In each front corner of a propped lid, a support arm 4 mm thick needs a seat that it cannot slip out of when the lid is knocked. Measured from the corner between front rail and top plate, the arm's end stands 4 mm below the plate and 5 to 8.6 mm behind the rail, less 1.5 mm rounds at both corners, and its rear edge slopes away, to 10.5 mm behind the rail at 8.5 mm below the plate. The arm's outer face is 1.5 mm from the side rail, but play lets its end move 7.8 mm inward; users may also leave it up to 7° short of this propped position, which puts its end 19 mm further to the rear. Each seat takes up to 25 N, a book below needs everything kept within 19 mm of the plate, and 4,000 are used a year.

One flat profile can hold a floor, a step and a lead-in, so this is a laser-cut block of 12 mm plywood, glued by its back to the top plate and by one side to the side rail.

The floor is 4 mm thick and 11.5 mm long. Behind it a step rises to 8.5 mm below the plate, about 3 mm clear of the arm's rear edge: the arm enters freely, yet cannot fold until the lid is lifted by roughly the step's 4.5 mm.

From the step a ramp runs on to 28 mm behind the rail, 14 mm below the plate. An arm left short meets this ramp, and the lid's load pushes it forward into the pocket.

The width follows from the play. Moved fully inward, the arm covers 9.3 to 13.3 mm from the side rail, so 2.7 mm of it still rests on a 12 mm block.

The model, in CadQuery:

```python
"""Cleat. Lies flat; its end at x = 0 butts on the front rail, and its back at y = 0 on the panel."""

import cadquery as cq

CLEAT_T, CLEAT_FLOOR, POCKET_L = 12, 4, 11.5  # wide enough that the tip stays on it when the strut tilts inward as far as its pivot allows
CLEAT_STEP, CLEAT_END = (13.5, 8.5), (28, 14)  # from the front rail and from the panel

cleat = (
    cq.Workplane("XY")
    .polyline([(0, 0), (CLEAT_END[0], 0), CLEAT_END, CLEAT_STEP, (POCKET_L, CLEAT_FLOOR), (0, CLEAT_FLOOR)])
    .close()
    .extrude(CLEAT_T / 2, both=True)
)

result = cleat
```
